- Main push button on top of a small camera drone; a fingertip presses it onto a snap dome.
- Datum: the button's axis; heights from the floor under the drone.
- Dome: on the axis, 5 mm across, on a board whose top is at 35.6. Its crown is at 35.9; it closes with 3 N and goes flat after 0.25.
- A rocking ring surrounds the button: bore 13.6, outside 17.6, underside at 37.7. It sinks up to 0.25 over the x and y directions. Its feet, lips and plungers fill the diagonals. Its own two domes, of the same kind as the button's, lie on the board at (5.5, -5.5) and (-5.5, 5.5).
- Cover: top at 39, underside at 38, with an 18 mm hole round the ring.
- Two 1 mm pins hang from the cover down to 37, at (9.8, -1.5) and (-1.5, 9.8).
- It must not fall out, turn, tilt much or hold the dome down.
- Used outdoors; 100,000 a year.

The ring leaves no room for a flange at the top, so the button is held from below. Four arms, 1.6 wide and 1.0 thick, run out under the ring along x and y, clear of its feet. They pass 0.4 below it, more than the 0.25 it sinks. Each arm ends in a toe that rises outside the ring to 37.85. That is 0.15 short of the cover, so the button floats and tolerances do not press the dome. Four toes also limit its tilt under an off-centre finger, to about 3° with the dome flat.

The two pins stand 0.2 beside two of the arms and stop it turning either way.

The cap is 13.2 across, 0.2 clear of the ring all round, and hollow with 1.0 walls. A 1.6 mm plunger reaches down to the dome's crown. The skirt ends 0.7 above the board, so after 0.25 of level travel only the dome has stopped it and the switch always closes.

A press near the rim must not work one of the ring's domes as well. With the far toes against the cover, the button tilts by 0.15 + 0.25 = 0.4 over 7.8, and the skirt's edge sinks 0.25 + 6.6 x 0.4 / 7.8 = 0.59. The ring's dome is 0.24 high under that edge, which would leave a plain skirt only 0.7 - 0.24 = 0.46, and it would press that dome too. So the skirt has a notch 5 wide and 0.3 high between each pair of arms, which leaves 0.46 + 0.3 - 0.59 = 0.17 clear. The domes lie under only two of the four notches, but with all four the button can go in any way round.

PC-ABS, injection moulded in one piece and gated at the end of a hidden arm.

The part in CadQuery (millimetres):

```python
"""Button. Built about its axis. Four arms pass under the mode ring and stop under the cover; only its dome stops it going down, so the switch always closes."""

import cadquery as cq

WALL = 1.0
PLAY = 0.2  # between mouldings that move on each other
TOP_Z = 39.0
BUTTON_D = 13.2
RING_D = 17.6
KEY_ARM_W = 1.6
KEY_ARM_R = 10.2
KEY_LIFT = 0.15
RING_Z = 37.7
KEY_BOARD_T = 0.8
KEY_Z = 34.8
KEY_TOP = KEY_Z + KEY_BOARD_T
DOME_H = 0.3
NOTCH_W, NOTCH_H = 5.0, 0.3  # in the skirt, over the ring's domes, for a press near the rim

rim, ring = KEY_TOP + 0.7, RING_D / 2 + 2 * PLAY

arm = (
    cq.Workplane("XZ")
    .polyline([
        (BUTTON_D / 2 - 0.8, rim),
        (KEY_ARM_R, rim),
        (KEY_ARM_R, TOP_Z - WALL - KEY_LIFT),
        (ring, TOP_Z - WALL - KEY_LIFT),
        (ring, RING_Z - 0.4),
        (BUTTON_D / 2 - 0.8, RING_Z - 0.4),
    ])
    .close()
    .extrude(KEY_ARM_W / 2, both=True)
)

notches = (
    cq.Workplane("XY", origin=(0, 0, rim))
    .polarArray(BUTTON_D / 2 - 0.75, 45, 360, 4)
    .rect(2.5, NOTCH_W)
    .extrude(NOTCH_H)
)

button = (
    cq.Workplane("XZ")
    .polyline([
        (0, TOP_Z),
        (BUTTON_D / 2 - 0.3, TOP_Z),
        (BUTTON_D / 2, TOP_Z - 0.3),
        (BUTTON_D / 2, rim),
        (BUTTON_D / 2 - WALL, rim),
        (BUTTON_D / 2 - WALL, TOP_Z - WALL),
        (0, TOP_Z - WALL),
    ])
    .close()
    .revolve(360, (0, 0, 0), (0, 1, 0))
)

stem = (
    cq.Workplane("XY", origin=(0, 0, KEY_TOP + DOME_H))
    .circle(1.6 / 2)
    .extrude(TOP_Z - WALL - KEY_TOP - DOME_H)
)
button = button.union(stem)

for k in range(4):
    button = button.union(arm.rotate((0, 0, 0), (0, 0, 1), 90 * k))

result = button.cut(notches)
```
